Two satellite antennas stand on the drone's front hinges, and each needs a post that lifts its base 40 to 50 mm above the hinge.

Below, measured from the post's axis: two pilot holes for 2.2 mm tapping screws at ±12 mm, and between them a 3.5 mm hole from which a thin coax rises into the antenna. The hinge's top slopes by 0.6° along the line of the screws, but the antenna must stand upright.

Above: the antenna has an M8 × 1 stud, 8 mm long, under a round base 30 mm across. It weighs 24 g and is 62 mm tall.

Flight loads are small. People will catch the antenna with a sleeve, though, so allow 20 N sideways at its tip. Rain, sun and spray. 4,000 a year.

20 N at the antenna's tip, 107 mm up, bends the foot with 2.1 N m, and the coax needs a way through the middle. A hollow mast does both. I mould it in glass-filled nylon, which also takes the M8 × 1 thread directly.

The mast is 45 mm tall and tapers from 14.6 to 13.6 mm, so it draws from the mould. Its bore narrows from about 8 to 7 mm toward the top, where it is tapped 10 mm deep for the 8 mm stud. About 2.8 mm of wall remains round the thread. At the foot the stress is 2,140 / 273 = 8 MPa.

The foot is an oblong, 32 × 11 mm and about 4 mm thick, with a screw at each end clear of the mast. If the antenna is pushed across the short way, the mast tips over its own edge, 7.3 mm out, and each screw holds about 147 N. The underside is cut at 0.6° to match the hinge, so the mast stands upright.

The part in CadQuery (millimetres):

```python
"""Antenna post."""

import math
import cadquery as cq

DRAFT = 0.6
CLEAR_2 = 2.6
ANTENNA_SCREW = 12
ANTENNA_FOOT = 4
ANTENNA_POST_H = 45
ANTENNA_STUD = (8, 8)  # M8 x 1
SIDES = (1, -1)


def tan(degrees):
    return math.tan(math.radians(degrees))


def rod(start, length, d, draft):
    """A round from start along Z, narrowing by the draft."""
    return cq.Workplane(obj=cq.Solid.makeCone(d / 2, d / 2 - length * tan(draft), length, cq.Vector(*start)))


foot = cq.Workplane("XY", origin=(0, 0, -0.5)).slot2D(2 * ANTENNA_SCREW + 8, 11).extrude(ANTENNA_FOOT + 0.5)
below = (
    cq.Workplane("XZ")
    .polyline([(-20, 20 * tan(DRAFT)), (20, -20 * tan(DRAFT)), (20, -2), (-20, -2)])
    .close()
    .extrude(20, both=True)
)
stud = cq.Workplane("XY", origin=(0, 0, ANTENNA_POST_H)).circle(ANTENNA_STUD[0] / 2).extrude(-(ANTENNA_STUD[1] + 2))
screws = (
    cq.Workplane("XY", origin=(0, 0, -1))
    .pushPoints([(side * ANTENNA_SCREW, 0) for side in SIDES])
    .circle(CLEAR_2 / 2)
    .extrude(ANTENNA_FOOT + 2)
)

mast = (
    foot.union(rod((0, 0, -0.5), ANTENNA_POST_H + 0.5, 14.6, DRAFT))
    .cut(below)
    .cut(rod((0, 0, -1), ANTENNA_POST_H + 2, 7.95, DRAFT))
    .cut(stud)
    .cut(screws)
)

result = mast
```
